- Job: ties the lower edge of a robot's sheet-metal hood to the floor plate inside it. The hood must come off for repairs.
- 800 a year, eight to a robot.
- Hood panel: 1.5 mm stainless sheet, upright. Its inner face is the datum.
- Floor plate: 3 mm thick, level, directly under the lug. An M5 screw comes up through it, 18 mm in from the panel. Nobody can reach a nut from above.
- Load: two people lift the 50 kg base by the hood's edge, and two lugs take it all, 250 N each, upward.
- Wet wiping with alcohol and peroxide outside; damp can creep in.

With no reach from above, the thread has to be in the lug itself. That sets the thickness: 4.76 mm gives M5 about six turns, where the panel's own 1.5 mm would give two.

The lug is a 20 mm wide angle with 28 mm legs, laser-cut from 316 and bent once, then tapped. 316 welds to the stainless panel and resists the same cleaners.

At 250 N the lever from the upright leg to the screw is 18 - 4.76 = 13.2 mm. The section, 20 x 4.76 mm, then sees 44 MPa.

The bend's inner radius equals the thickness and ends 9.5 mm from the panel, so the thread lies 6 mm clear of it on flat metal. Above the bend, the upright leg gives the weld about 18 mm of height.

The model, in build123d:

```python
"""Hood lug."""

from build123d import *

HEAVY = 4.76
LUG_LEG = 28
LUG_W = 20
LUG_HOLE = 18
DOWN = (Align.CENTER, Align.CENTER, Align.MAX)
CUT = Mode.SUBTRACT
Z = Vector(0, 0, 1)


def outline(points, plane=Plane.XY):
    """A face through (u, v); a third number breaks that corner, a negative one rounds it."""
    flat, path, rounds = [Vector(*p[:2]) for p in points], [], []
    for k, (p, here) in enumerate(zip(points, flat)):
        size = p[2] if len(p) > 2 else 0
        if size > 0:
            path += [here + (flat[n % len(flat)] - here).normalized() * size for n in (k - 1, k + 1)]
        else:
            path.append(here)
            rounds += [(here, -size)] * (size < 0)
    if sum(a.X * b.Y - b.X * a.Y for a, b in zip(path, path[1:] + path[:1])) < 0:
        path.reverse()
    face = Face(Wire.make_polygon(path))
    for here, radius in rounds:
        face = face.fillet_2d(radius, [face.vertices().sort_by_distance(here)[0]])
    return plane * face


def bent(points, t, plane=Plane.XY, radius=None):
    """The section of a bent sheet: one face runs through the points, the metal lies to their left."""
    path, r = [Vector(*p) for p in points], radius or t
    ways = [(b - a).normalized() for a, b in zip(path, path[1:])]
    near, far = [], []
    for k, p in enumerate(path):
        before, after = ways[max(k - 1, 0)], ways[min(k, len(ways) - 1)]
        q, turn = p + Z.cross(before + after) * (t / (1 + before.dot(after))), before.cross(after).Z
        outer, inner = (0, 0) if abs(turn) < 1e-9 else (r + t, r) if turn > 0 else (r, r + t)
        near.append((p.X, p.Y, -outer))
        far.append((q.X, q.Y, -inner))
    return outline(near + far[::-1], plane)


def hole(d, depth):
    Cylinder(d / 2, depth, align=DOWN, mode=CUT)


with BuildPart() as part:
    extrude(bent([(-LUG_LEG, 0), (0, 0), (0, LUG_LEG)], HEAVY, Plane.XZ), LUG_W / 2, both=True)
    with Locations((-LUG_HOLE, 0, HEAVY)):
        hole(5, HEAVY)

result = part.part
```
